We need a bracket that holds the drive end of a 29 kg hydraulic pump on a mower's deck. The pump has an SAE A flange: pilot 82.55 mm and 6 mm high, and two M10 threads 106.4 mm apart on a level line. Its shaft runs 77 mm above the deck. The far end has its own rest.

The deck has two slots for M10 screws, put in from below. They lie 30 mm behind the flange face, 30 mm to one side of the shaft and 50 mm to the other, and let the pump slide to tension its belt. The pump's belly hangs 62 mm below the shaft from 20 mm behind the flange, so no spanner gets in there. A fixed shield stands 8 mm in front of the flange face, with a notch that the head of the nearer flange screw slides into, and the pulley starts at 19 mm. The belt pulls sideways with about 1.3 kN. Yearly need: 150.

An angle does this: an upright for the flange and a foot turned back under the pump. I cut it from 6.35 mm S235 and fold it once with an 8 mm inside radius. The upright takes the whole 6 mm pilot and stays 1.6 mm clear of the shield.

The belt's pull runs parallel to the upright: 1.3 kN × 77 mm on a plate 140 mm wide gives about 5 MPa. The foot works harder: it brings the same 100 N m to screws 80 mm apart, so each takes 1.25 kN, 30 mm behind the upright. On half the width that bends the foot with about 80 MPa, a third of the yield point. So the thickness is there for the pilot, for stiffness and for the foot's strength. The width leaves 11 mm of plate outside each flange hole.

The foot takes two weld nuts, because nobody can hold a nut under the pump. They are 8 mm high and end 0.65 mm below its belly, so the foot can't be any thicker. Its holes are drilled in a jig, to 12.5 mm. That suits the nuts: an M10 hexagon weld nut DIN 929 has a 12.5 mm collar, which won't enter an 11 mm hole and would leave the nut standing high where only 0.65 mm is free.

The model, in FreeCAD:

```python
"""Pump bracket. The origin lies on the shaft's axis in the flange face; the pump lies toward -Y, the pulley toward +Y."""

import FreeCAD as App
import Part
from FreeCAD import Vector
from math import sqrt

X, Y, Z = Vector(1, 0, 0), Vector(0, 1, 0), Vector(0, 0, 1)  # forward, left, up
T6 = 6.35
CLEAR = {3: 3.4, 4: 4.5, 5: 5.5, 6: 6.6, 8: 9, 10: 11, 12: 13.5, 14: 15, 16: 17, 20: 20.5, 22: 22.5}
DECK_Z = 395
PUMP = Vector(215, 190, 472)
PUMP_PILOT, PUMP_BOLTS = 82.55, (-53.2, 53.2)  # SAE A flange
PUMP_FOOT = [(-30, -30), (50, -30)]
WELD_NUT_HOLE = 12.5  # takes the collar of a weld nut DIN 929 M10
BRACKET_WIDTH = 140


def folded(back, foot, top, t, r, x):
    """The section at x of an angle with its foot's underside at foot, its flange face at y = 0, thickness t and inside radius r."""
    yc, zc = -r, foot + t + r  # centre of the bend

    def point(y, z):
        return Vector(x, y, z)

    def bend(radius):
        d = radius / sqrt(2)
        return Part.Arc(point(yc, zc - radius), point(yc + d, zc - d), point(yc + radius, zc)).toShape()

    def line(a, b):
        return Part.LineSegment(a, b).toShape()

    return Part.Face(Part.Wire([
        line(point(back, foot), point(yc, foot)),
        bend(r + t),
        line(point(t, zc), point(t, top)),
        line(point(t, top), point(0, top)),
        line(point(0, top), point(0, zc)),
        bend(r),
        line(point(yc, foot + t), point(back, foot + t)),
        line(point(back, foot + t), point(back, foot)),
    ]))


def holes(points, way, d, depth):
    return [Part.makeCylinder(d / 2, depth, Vector(*p), way) for p in points]


foot = DECK_Z - PUMP.z
bracket = folded(-50, foot, 62, T6, 8, -BRACKET_WIDTH / 2).extrude(X * BRACKET_WIDTH)
bracket = bracket.cut(
    holes([(0, 0, 0)], Y, PUMP_PILOT + 0.3, T6)
    + holes([(x, 0, 0) for x in PUMP_BOLTS], Y, CLEAR[10], T6)
    + holes([(x, y, foot) for x, y in PUMP_FOOT], Z, WELD_NUT_HOLE, T6)
)

result = bracket
Part.show(result)
```
